This is the back member of a small air gripper, 1,000 a year; it carries the jaw guides, a pinion and two 7 bar air lines from end to end. From its middle (x along travel, z across) and the jaw face (y back), it meets end caps at x ±29.5 whose 21.4 mm wide tongues reach in to ±27, with locating edges at y 17.8 that reach in to ±26, M2.5 screws at y 19.8, z ±2.9, dowels 2.5 mm at y 23, z 0, and air mouths near y 26.5, z ±7.5; four guide keys with feet 8.02 × 5.02 × 1.3 at x ±17.5, z ±6; a central 3 mm axle, 8 long from y 17.75, with a pinion 8.3 mm across that reaches y 21.15, and racks sweeping x ±10.5, z ±9.4 to y 20.8; and side plates at z ±12 with M2 screws at (±25, 22) and (±7, 23.3). The host uses M4 screws from both sides or M3 bolts at (±14, 22), plus 6 mm sleeves on one side.

The base is a block 24 mm wide and 12 mm deep, milled from 6061-T6 flat bar and anodised. Its front face at y 17.8 lies on the caps' edges and carries the keys, whose seats are 8 × 5 mm and 1.4 deep: 0.02 mm tight on the feet and 0.1 mm deeper than they are.

A pocket 22 × 20 mm, 3.4 deep, clears the racks by 0.5 mm at their ends and takes the axle in its floor. Each end is cut back to x ±27 between two ears, which stay 0.1 mm clear of the tongue.

The air lines are 3.2 mm holes drilled straight through at y 26.5, with an O-ring counterbore at each end. That leaves 0.9 mm to the M4 threads. The M4 core runs right across, so an M3 bolt passes. On one side each thread starts below a 6 mm sleeve seat, 2 mm deep.

The model, in FreeCAD:

```python
"""Base. Carries the guide keys, the pinion and the mounting holes, and leads both air lines to the far cap."""

import math
import FreeCAD as App
import Part
from FreeCAD import Vector

LENGTH = 59  # between the caps
WIDTH = 24  # between the side plates
DEPTH = 29.8  # from the jaw face to the back
EDGE = 0.3
LANE_Z = 6
PITCH = {2: 0.4, 2.5: 0.45, 3: 0.5, 4: 0.7, 5: 0.8}
MOUTH = 0.4  # a hole's chamfer, on the diameter
RUN_OUT = 1.6
REAM_STOCK, REAM_ROOM = 0.2, 0.6  # the drill is so much smaller and deeper than the reamer
HSS_POINT, CARBIDE_POINT = 118, 140
PIN_D, PIN_LENGTH = 2.5, 8  # ISO 2338
AXLE_D = 3  # ISO 8734
PIN_FIT = 0.02  # all that the seats bear; every pin is also shut in at both ends
PIN_SLIP, AXLE_PRESS = (round(d, 2) for d in (PIN_D + PIN_FIT, AXLE_D - PIN_FIT))
CAP_SCREW = (2.5, 8, 4.5, 1.7)  # JIS B 1111 pan head
BASE_SCREW = (CAP_SCREW[0], 10, *CAP_SCREW[2:])
PLATE_SCREW = (2, 4, 3, 0.6)  # JCIS 10-70 countersunk head
KEY_X = 17.5
KEY_SEAT, KEY_SEAT_DEPTH = (8, 5, 2.2), 1.4  # length, width, corner radius
KEY_PLACES = [(end * KEY_X, side * LANE_Z) for side in (1, -1) for end in (1, -1)]
BASE_FRONT = 17.8
TONGUE_HEIGHT, TONGUE_WIDTH = 2.5, 21.4  # each cap is thicker at its air ways, and reaches into the base between two ears
BASE_END = LENGTH / 2 - TONGUE_HEIGHT
EAR_END, EAR_SPAN = LENGTH / 2 - 0.05, TONGUE_WIDTH + 0.2  # the ears stay clear of the cap
POCKET_LENGTH, POCKET_WIDTH, POCKET_FLOOR, POCKET_RADIUS = 22, 20, 21.2, 2.2  # for the gearing
MOUNT_THREAD, MOUNT_DEPTH, MOUNT_PITCH, MOUNT_Y = 4, 8, 28, 22  # M4 from each side, or an M3 bolt through
SLEEVE_D, SLEEVE_DEPTH = 6, 2  # H7 seats in the underside for the host's 6 mm centring sleeves
MOUNT_MOUTH_Z = {1: WIDTH / 2, -1: SLEEVE_DEPTH + REAM_ROOM - WIDTH / 2}
MOUNT_HOLES = [(end * MOUNT_PITCH / 2, MOUNT_Y) for end in (1, -1)]
PLATE_SCREWS = [(end * x, y) for x, y in ((25, 22), (7, 23.3)) for end in (1, -1)]
PLATE_THREAD_DEPTH, BASE_THREAD_DEPTH = 3.7, 4.7
BASE_DOWEL = (23, 0)  # y, z
DOWEL_SLIP_DEPTH = 4.8
PINION_Y = 17.75
AXLE_DEPTH = PINION_Y + PIN_LENGTH - POCKET_FLOOR
CAP_CORNER = 0.4
BASE_SCREWS = [(19.8, side * 2.9) for side in (1, -1)]
AIR_Y, AIR_Z, PASSAGE_D = 26.5, 7.5, 3.2
PASSAGE_RING = (3, 1)  # bore, cord
RING_SEAT_DEPTH = 0.8  # 20 % squeeze
PASSAGE_SEAT_D = PASSAGE_RING[0] + 2 * PASSAGE_RING[1]


def facing(normal, points):
    """Places on a face, with Z along its outward normal."""
    rotation = App.Rotation(Vector(0, 0, 1), Vector(*normal))
    return [App.Placement(Vector(*point), rotation) for point in points]


def cut_at(solid, tool, places):
    for place in places:
        solid = solid.cut(tool.transformed(place.toMatrix()))
    return solid


def near(a, b):
    return abs(a - b) < 1e-4


def front_pocket(x, z, length, width, radius, depth):
    """The room of a pocket in the front, with round corners."""
    box = Part.makeBox(length, depth, width, Vector(x - length / 2, BASE_FRONT, z - width / 2))
    corners = [e for e in box.Edges if near(e.CenterOfMass.y, BASE_FRONT + depth / 2)]
    return box.makeFillet(radius, corners)


def cone_height(d, angle):
    return d / 2 / math.tan(math.radians(angle / 2))


def core_d(thread):
    return thread - PITCH[thread]


def core_depth(thread, depth):
    return depth + RUN_OUT * PITCH[thread]


def turned(*profile):
    """A solid about Z from the corners (radius, z) of its section."""
    points = [Vector(r, 0, z) for r, z in profile]
    face = Part.Face(Part.makePolygon(points + points[:1]))
    return face.revolve(Vector(0, 0, 0), Vector(0, 0, 1), 360)


def stepped(d, depth, pilot, pilot_depth, point, mouth, mouth_angle=90):
    """The room of a chamfered hole whose pilot drill runs on below it."""
    return turned((0, 0), (0, -pilot_depth - cone_height(pilot, point)), (pilot / 2, -pilot_depth), (pilot / 2, -depth),
                  (d / 2, -depth), (d / 2, -cone_height(mouth - d, mouth_angle)), (mouth / 2, 0))


def tapped(thread, depth, point=HSS_POINT):
    return stepped(thread, depth, core_d(thread), core_depth(thread, depth), point, thread + MOUTH)


def reamed(d, depth, point=CARBIDE_POINT):
    return stepped(d, depth, round(d, 1) - REAM_STOCK, depth + REAM_ROOM, point, round(d, 1) + MOUTH)


base = Part.makeBox(2 * EAR_END, DEPTH - BASE_FRONT, WIDTH, Vector(-EAR_END, BASE_FRONT, -WIDTH / 2))
back_edges = [e for e in base.Edges if near(e.CenterOfMass.y, DEPTH) and near(abs(e.CenterOfMass.z), WIDTH / 2)]
base = base.makeChamfer(CAP_CORNER, back_edges)
for end in (1, -1):
    corner = Vector(end * LENGTH / 2 - TONGUE_HEIGHT, BASE_FRONT, -EAR_SPAN / 2)
    base = base.cut(Part.makeBox(2 * TONGUE_HEIGHT, DEPTH - BASE_FRONT, EAR_SPAN, corner))
ears = [e for e in base.Edges if near(abs(e.CenterOfMass.x), EAR_END) and near(abs(e.CenterOfMass.z), EAR_SPAN / 2)]
base = base.makeChamfer(EDGE, ears)

for x, z in KEY_PLACES:
    base = base.cut(front_pocket(x, z, *KEY_SEAT, KEY_SEAT_DEPTH))
front = min(base.Faces, key=lambda f: f.CenterOfMass.y)
seat_edges = [e for w in front.Wires if not w.isSame(front.OuterWire) for e in w.Edges]
base = base.makeChamfer(EDGE, seat_edges)

base = base.cut(front_pocket(0, 0, POCKET_LENGTH, POCKET_WIDTH, POCKET_RADIUS, POCKET_FLOOR - BASE_FRONT))
base = cut_at(base, reamed(AXLE_PRESS, AXLE_DEPTH), facing((0, -1, 0), [(0, POCKET_FLOOR, 0)]))

for z in (AIR_Z, -AIR_Z):
    base = base.cut(Part.makeCylinder(PASSAGE_D / 2, LENGTH, Vector(-LENGTH / 2, AIR_Y, z), Vector(1, 0, 0)))
ring_seat = Part.makeCylinder(PASSAGE_SEAT_D / 2, RING_SEAT_DEPTH, Vector(0, 0, -RING_SEAT_DEPTH))
for end in (1, -1):
    x, outward = end * BASE_END, (end, 0, 0)
    base = cut_at(base, ring_seat, facing(outward, [(x, AIR_Y, AIR_Z), (x, AIR_Y, -AIR_Z)]))
    base = cut_at(base, tapped(BASE_SCREW[0], BASE_THREAD_DEPTH, CARBIDE_POINT),
                  facing(outward, [(x, y, z) for y, z in BASE_SCREWS]))
    base = cut_at(base, reamed(PIN_SLIP, DOWEL_SLIP_DEPTH), facing(outward, [(x, *BASE_DOWEL)]))

for side in (1, -1):
    z, outward = side * WIDTH / 2, (0, 0, side)
    base = cut_at(base, tapped(PLATE_SCREW[0], PLATE_THREAD_DEPTH), facing(outward, [(x, y, z) for x, y in PLATE_SCREWS]))
    base = cut_at(base, stepped(MOUNT_THREAD, MOUNT_DEPTH, core_d(MOUNT_THREAD), WIDTH, HSS_POINT, MOUNT_THREAD + MOUTH),
                  facing(outward, [(x, y, MOUNT_MOUTH_Z[side]) for x, y in MOUNT_HOLES]))
base = cut_at(base, reamed(SLEEVE_D, SLEEVE_DEPTH, 180), facing((0, 0, -1), [(x, y, -WIDTH / 2) for x, y in MOUNT_HOLES]))

result = base.removeSplitter()
Part.show(result)
```
